Users of an air slide need to set 4 mm round magnetic switches anywhere along its travel, and this track holds them. It lies against the flat side faces of two end blocks, whose outer faces are 469.9 mm apart. Each block offers one M3 thread, 7 mm deep, at a height of 26.2 mm above the mounting surface; the two are 450.85 mm apart. A magnet on the carriage passes at height 35.8 mm, with its face 2.7 mm inside the plane of the blocks' sides. The track may stand out up to 10 mm. Make 1,000 a year, in a form that also suits other strokes.

One constant section, sawn to any stroke, makes this an extrusion, in 6063-T6, anodised. Aluminium doesn't screen a steady magnetic field.

The section is 19 mm high and 6.35 mm thick. Its 8 mm head holds a 4.3 mm round slot at the magnet's height. The slot's mouth is 3 mm wide, so a 4 mm switch slides in from the end and can't fall out. Behind the slot 1.8 mm of metal remains, which puts the switch about 4.5 mm from the magnet.

Below the head the section thins to a 2.5 mm web, with a 2 mm foot along the lower edge. Two 3.6 mm holes go through the web, 9.6 mm below the slot's centre. The heads of M3 x 8 button screws lie inside the 3.85 mm deep channel, and 5.5 mm of thread reaches into the block.

The model, in OpenSCAD:

```openscad
// Switch track.

$fn = 96;

INCH = 25.4;
STROKE = 13 * INCH;
CARRIAGE_L = 79.4;
BUMPER_L = 9.6;
WASHER_T = 1.5;
SPAN = STROKE + CARRIAGE_L + 2 * (BUMPER_L + WASHER_T);
BLOCK_T = 0.75 * INCH;
TRACK_HOLE_Z = 26.2;
TRACK_L = SPAN + 2 * BLOCK_T;
TRACK_T = 0.25 * INCH;
TRACK_H = 19;
TRACK_TOP = 39.8;
TRACK_WEB = 2.5;
TRACK_HEAD = 8;
TRACK_FOOT = 2;
TRACK_FILLET = 0.4;
TRACK_SLOT_D = 4.3;
TRACK_SLOT_MOUTH = 3;
TRACK_SLOT_IN = 2.4;
TRACK_LINE_Z = 2;  // vee line along the inner face
TRACK_LINE_W = 1.8;
TRACK_SCREW_HOLE = 3.6;
TRACK_SCREW_X = (SPAN + BLOCK_T) / 2;
TRACK_SCREW_Z = TRACK_HOLE_Z - (TRACK_TOP - TRACK_H);
eps = 0.01;

// Rounds the outer and inner corners of a profile.
module fillet(r) {
    offset(r = r) offset(delta = -r)
        offset(r = -r) offset(delta = r)
            children();
}

// Seen along the track: y from the face that lies on the blocks, z from its lower edge.
module track_section() {
    slot_z = TRACK_H - TRACK_HEAD / 2;
    difference() {
        fillet(TRACK_FILLET) {
            square([TRACK_WEB, TRACK_H]);
            square([TRACK_T, TRACK_FOOT]);
            translate([0, TRACK_H - TRACK_HEAD])
                square([TRACK_T, TRACK_HEAD]);
        }
        translate([TRACK_T - TRACK_SLOT_IN, slot_z]) {
            circle(d = TRACK_SLOT_D);
            translate([0, -TRACK_SLOT_MOUTH / 2])
                square([TRACK_T, TRACK_SLOT_MOUTH]);
        }
        translate([0, TRACK_LINE_Z])
            circle(d = TRACK_LINE_W, $fn = 4);
    }
}

module track() {
    difference() {
        rotate([90, 0, 90])
            linear_extrude(height = TRACK_L, center = true)
                track_section();
        for (x = [-TRACK_SCREW_X, TRACK_SCREW_X])
            translate([x, -eps, TRACK_SCREW_Z])
                rotate([-90, 0, 0])
                    cylinder(d = TRACK_SCREW_HOLE, h = TRACK_WEB + 2 * eps);
    }
}

track();
```
